Oil for the rod end of a rock breaker's dipper cylinder arrives by hose near the barrel's middle, and this line takes it on to the port at the head. It runs parallel to the barrel, which is 130 mm across, with its axis 92 mm from the barrel's. Measured along the barrel from the base pin, it reaches from 460 mm, at a hose-burst valve, to 1,243 mm, inside an elbow. A band clamp with a saddle holds it to the barrel, 510 mm from the pin. Both fittings are of the cutting-ring type and are bought to suit the line. It carries about 40 l/min at 210 bar, with a relief at 240, and rock may strike it. One per machine, 40 a year.

Both ends lie on one straight line, so this is a sawn length of seamless hydraulic tube, 783 mm long, with no bends. Rigid tube also takes knocks that would cut a hose.

Flow sets the bore. At 12 mm, 40 l/min runs at 5.9 m/s, acceptable for so short a pressure line. Pressure sets the wall. With 2 mm and 16 mm outside, 240 bar gives 24 × 16 / (2 × 2) = 96 MPa of hoop stress, well under half of the mild steel's 235.

S235 is soft enough for a cutting ring to bite, so the ends need only a square cut, with no thread or flare. At 16 mm the tube leaves 19 mm of air to the barrel, room for a clamp's saddle and for paint. The outside is painted against rust, but only once both fittings are tightened, since the cutting rings must bite bare steel.

CAD program (OpenSCAD, mm):

```openscad
// Dipper rod line. z = 0 is its end in the head's elbow, 1,243 mm from the base pin, and z runs back toward that pin.

$fn = 96;

ARM_BACK = 95;
ARM_CAP = 47;
ARM_CHAMBER = 38;
ARM_PORT = 22;
DIPPER_TUBE = 1097;
DIPPER_LINE = 460;
LINE = 16;
LINE_WALL = 2;
ELBOW_REACH = 38;
PIPE_SEAT = 16;

tube_end = ARM_BACK + ARM_CAP + DIPPER_TUBE;
head_port = ARM_CHAMBER - ARM_PORT / 2 - 1;

// The pipe from the head's elbow back along the barrel.
line_length = tube_end + head_port - ELBOW_REACH + PIPE_SEAT - DIPPER_LINE;

eps = 0.01;

// A plain ring.
module band(outer, inner, z, width) {
    translate([0, 0, z])
        difference() {
            cylinder(d = outer, h = width);
            translate([0, 0, -eps])
                cylinder(d = inner, h = width + 2 * eps);
        }
}

band(LINE, LINE - 2 * LINE_WALL, 0, line_length);
```
